Turning a handle compresses a spring against this part; once the spring is strong enough, this part throws the switch's contacts.

- Datum: the handle's axle; z from the inside of the cover, inward; the handle points forward.
- Axle: 5.6 mm. The part must turn freely on it, and swings 24° in the case.
- Spring: 6 mm diameter, 17.6 mm long, standing crosswise 10 mm forward of the axle, centred at z 5.9. The handle holds the inner half. Force 16 N at rest, up to 64 N.
- Handle: its side face is at z 5.8.
- Link: z 0.2 to 1.7, with a 3.15 mm hole. It turns the contact shaft by an arm of 11 mm radius, 15° each side of upright, and should move nearly straight.
- Cover bearing: 8.4 mm outside, up to z 1.6.
- No metal path from link to handle.
- 100,000 a year.

The part is a short bell crank with a spring pocket, so I mould it in glass-filled PBT, which is stiff and insulates.

- The body fills the space between link and handle, z 1.8 to 5.6. The 5.75 mm bore gives 0.15 mm of play on the axle.
- A window forward of the axle takes the outer half of the spring. Its end walls are about 1.4 mm thick and 1 mm of floor remains.
- The post for the link stands above the axle, at 11 x sin 15° / sin 12° = 13.7 mm. With that radius 12° of lever moves the link as far as 15° of arm, and the link stays almost parallel.
- At 64 N the link feels up to 64 x 10 / 12.9 = 50 N. This acts 0.85 mm from the root of the 3 mm post: 50 x 0.85 / 2.65 = 16 MPa.
- A round pocket between axle and post thins the thickest part of the body.

The part in CadQuery (millimetres):

```python
"""Lever. Turns freely on the handle's axle. The handle winds the snap spring against it while the toggles keep the contacts shut;
near the end of the handle's way the spring overcomes them, and throws the blades right across.

The origin is on the axle, with x forward and y up. Here z = 0 is the middle of the case's width, and the inside of the cover
lies at z = -24.3: add 24.3 to get the brief's z."""

from math import radians, sin, sqrt
import cadquery as cq

DRAFT, WALL, RIB = 0.5, 1.7, 1.5
HALF = 26  # half the width
INSIDE = HALF - WALL
SWING = 15  # each way from dead centre
POST = 3
THROW = 12
DRUM_R = 17.7
DRUM = (-18.5, -9.3)
AXLE = 5.6
LINK_R = 11
LINK_LEVEL = -22.6
HANDLE_R = LINK_R * sin(radians(SWING)) / sin(radians(THROW))
SNAP_R = 10
SNAP_X = -18.4
SNAP_L = 17.6
SNAP_D = 6


def posts(x, y, d, start, end):
    """A round post or hole between two levels, narrowing by the draft on the way."""
    return cq.Workplane("XY", origin=(x, y, start)).circle(d / 2).extrude(end - start, taper=DRAFT)


def snap_window(grow, start, end):
    """The window in which the snap spring lies, half in the handle and half in the lever; with its walls, if grown."""
    u = SNAP_R - SNAP_D / 2 - 0.1 - grow
    v = SNAP_L / 2 + grow
    r = DRUM_R - 1.8 + grow
    corner = sqrt(r**2 - v**2)
    return (
        cq.Workplane("XY", origin=(0, 0, start))
        .moveTo(u, -v)
        .lineTo(corner, -v)
        .threePointArc((r, 0), (corner, v))
        .lineTo(u, v)
        .close()
        .extrude(end - start, taper=DRAFT)
    )


face, back = DRUM[0] - 0.2, LINK_LEVEL + 0.1
floor = SNAP_X - SNAP_D / 2 - 0.1

# the arm's slanting flank meets the window's wall at x = 7 and runs on inside it
wall = SNAP_L / 2 + RIB
slope = (HANDLE_R + 3 - wall) / (7 - 3)
arm = (
    cq.Sketch()
    .polygon([
        (-4.3, -4.3),
        (7, -4.3),
        (8, wall - slope),
        (3, HANDLE_R + 3),
        (-3, HANDLE_R + 3),
        (-4.3, -4.3),
    ])
    .vertices("<X")
    .fillet(4)
    .reset()
    .vertices(">Y")
    .fillet(2.5)
    .reset()
)
body = cq.Workplane("XY", origin=(0, 0, back)).placeSketch(arm).extrude(face - back, taper=DRAFT)

# round post with a lead-in
peg = posts(0, HANDLE_R, POST, back, 0.1 - INSIDE).faces("<Z").edges().chamfer(0.3)

lever = (
    body.union(snap_window(RIB, back, face))
    .cut(snap_window(0.08, face, floor))
    .cut(posts(1, 7.7, 6.2, face, floor))
    .cut(posts(0, 0, AXLE + 0.15, face, back))
    .union(peg)
)

result = lever
```
